- Carries a row of three suction cups under a frame that lifts steel sheets. Four per machine, 240 a year.
- Datum: the arm's middle. It hangs under two beams, each 50 mm wide, at 250 mm left and right.
- Straps over the beams pull it up with M10 bolts, 52 mm either side of each beam's centre.
- Cup holders, 40 mm wide, clamp on at -540, 0 and 540 mm. Their screws leave 52 mm of height between them.
- Each cup hangs 60 mm behind the arm's centre line and pulls down with up to 950 N.
- A hose manifold sits on the back at -130 mm, on two M5 screws 40 mm apart, 8 mm below the arm's centre line.
- The arm rides at the end of a long boom, so keep it light.

With the cups off to one side, each outer one twists the arm with 57 N m as well as bending it. A closed tube suits both: 50 x 50 x 3 mm S235, sawn to 1,130 mm. That leaves 5 mm beyond the outer holders. The twist costs only about 4 MPa.

Bolts would crush a hollow tube, so 18 mm holes go through top and bottom at 198 and 302 mm each side, for solid bosses welded in. The outer hole is the weakest section. With 950 N acting 238 mm further out, it sees 226 N m, or 38 MPa even if the hole were empty.

The cup holders need no holes, since they grip the tube and can be shifted. Two 7 mm holes in the back wall take rivet nuts for the manifold, as a 3 mm wall is thin for an M5 thread.

The part in CadQuery (millimetres):

```python
"""Cross arm."""

import cadquery as cq

SPINE_X = 250
CROSS = 50
CROSS_WALL = 3
CROSS_L = 1130
STRAP_HOLE = 52
INSERT_D = 18
RIVET_NUT = 7
MANIFOLD_X = -130
MANIFOLD_HOLES = [(-20, -8), (20, -8)]
SIDES = (-1, 1)


def box_tube(w, h, wall, length):
    outer = cq.Workplane("XY").box(length, w, h).edges("|X").fillet(2 * wall)
    inner = (
        cq.Workplane("XY")
        .box(length, w - 2 * wall, h - 2 * wall)
        .edges("|X")
        .fillet(wall)
    )
    return outer.cut(inner)


STRAP_X = [s * SPINE_X + k * STRAP_HOLE for s in SIDES for k in SIDES]


def cross_tube(length):
    rivet_nuts = (
        cq.Workplane("XZ")
        .pushPoints([(MANIFOLD_X + x, z) for x, z in MANIFOLD_HOLES])
        .circle(RIVET_NUT / 2)
        .extrude(-CROSS)
    )
    return box_tube(CROSS, CROSS, CROSS_WALL, length).cut(rivet_nuts)


arm = (
    cross_tube(CROSS_L)
    .faces(">Z")
    .workplane(origin=(0, 0, 0))
    .pushPoints([(x, 0) for x in STRAP_X])
    .hole(INSERT_D)
)

result = arm
```
